A paddle rotor at the mouth of a pool skimmer is driven at one end. Design the support for its free end; it must also stop the rotor from sliding off its drive.

Take the rotor's axis and the end of its hub as the datum. A 5 mm stainless axle sticks out of the hub by 10.5 mm and turns with it at 80 rpm. The rotor needs 1 mm of end float. Overhead is a flat plastic ceiling, 36.5 mm above the axis, with holes for two 2.9 mm tapping screws, 9.5 mm out from the hub's end and 12 mm to each side of the axis. A hull wall stands 26 mm out. The screws are driven from below.

If a twig jams the paddles, the bearing sees about 12 N across the axle. It is splashed all day with chlorinated water and gets no grease. One per boat, 20,000 a year.

Unfilled PVDF can be hanger and bearing in one: it withstands chlorinated water and runs on wet stainless steel without grease, and 12 N on a 5 x 8.5 mm bore is only 0.3 MPa. Acetal would run as well, but chlorine attacks it: even the 1 to 3 mg/l in a pool can crack it in time. The bore starts at 5.25 mm and widens slightly with its draft, so grit can leave.

The eye begins 1 mm from the hub, which sets the end float, and ends 1 mm short of the axle's tip.

From the eye a 2.5 mm plate rises to the ceiling and widens from 10 to 32 mm. Sideways, 12 N at 36.5 mm gives 440 N mm, which pulls on one of the two screws, 24 mm apart, with about 18 N. A gusset behind the plate stiffens it along the axle; it stands between the screws, so a driver reaches both from below.

The piece is injection moulded and drawn along the eye. One slide forms the two screw holes in the foot.

CAD program (build123d, mm):

```python
"""Rotor bearing. A hanger of unfilled PVDF whose eye is the plain bearing of the rotor's free end.

The origin lies on the rotor's axis at the eye's inner face, 1 mm out from the hub's end; x points to the hub and z up.
The constants that end in _X, _Y or _Z, and HANGER_SCREWS, are places in the boat.
"""

import math
from build123d import *

def tan(degrees):
    return math.tan(math.radians(degrees))


SIDES = (-1, 1)
DOWN = (0, 0, -1)
WALL = 2.5
DRAFT, RIB_DRAFT = 1, 0.5  # degrees
BOSS_D = 6
CLEAR_D = 3.3
RIM_Z = 136
FLANGE_Z = RIM_Z - WALL
ROTOR_Y = 111
ROTOR_Z = 97
STUB_D = 5
HANGER_X = -88.5
HANGER_SCREW_X = -97
HANGER_SPAN = 24
EYE_D = 10
EYE_L = 8.5
HANGER_SCREWS = [(HANGER_SCREW_X, ROTOR_Y + t * HANGER_SPAN / 2) for t in SIDES]


def post_along(start, way, length, d=BOSS_D, draft=RIB_DRAFT):
    """A round post that is d across at its start and thickens by its draft."""
    return Solid.make_cone(d / 2, d / 2 + length * tan(draft), length, Plane(start, z_dir=way))


def hole_along(start, way, length, d):
    return Solid.make_cylinder(d / 2, length, Plane(start, z_dir=way))


high, half, reach = FLANGE_Z - ROTOR_Z, HANGER_SPAN / 2 + 4, HANGER_X - HANGER_SCREW_X + 4
with BuildPart() as hanger:
    with BuildSketch(Plane.YZ):
        Polygon((-EYE_D / 2, 0), (EYE_D / 2, 0), (half, high - WALL), (half, high), (-half, high), (-half, high - WALL), align=None)
    extrude(amount=-WALL)
    with BuildPart():  # the foot, drafted on its sides and underside
        for x, less in ((-1, -0.12), (-reach, 0.06)):
            with BuildSketch(Plane.YZ.offset(x)):
                with Locations((0, high)):
                    Rectangle(2 * (half - 0.2 - less), WALL - less, align=(Align.CENTER, Align.MAX))
        loft()
    with BuildSketch(Plane.YZ.offset(-WALL)):  # the gusset
        with Locations((0, high / 2)):
            Rectangle(1.8, high - 2)
    extrude(amount=-5, taper=DRAFT)
    add(post_along((-EYE_L, 0, 0), (1, 0, 0), EYE_L, EYE_D, DRAFT))
    add([post_along((-EYE_L, 0, 0), (1, 0, 0), EYE_L, STUB_D + 0.25),
         *[hole_along((x - HANGER_X, y - ROTOR_Y, high), DOWN, WALL + 0.5, CLEAR_D) for x, y in HANGER_SCREWS]], mode=Mode.SUBTRACT)

result = hanger.part
```
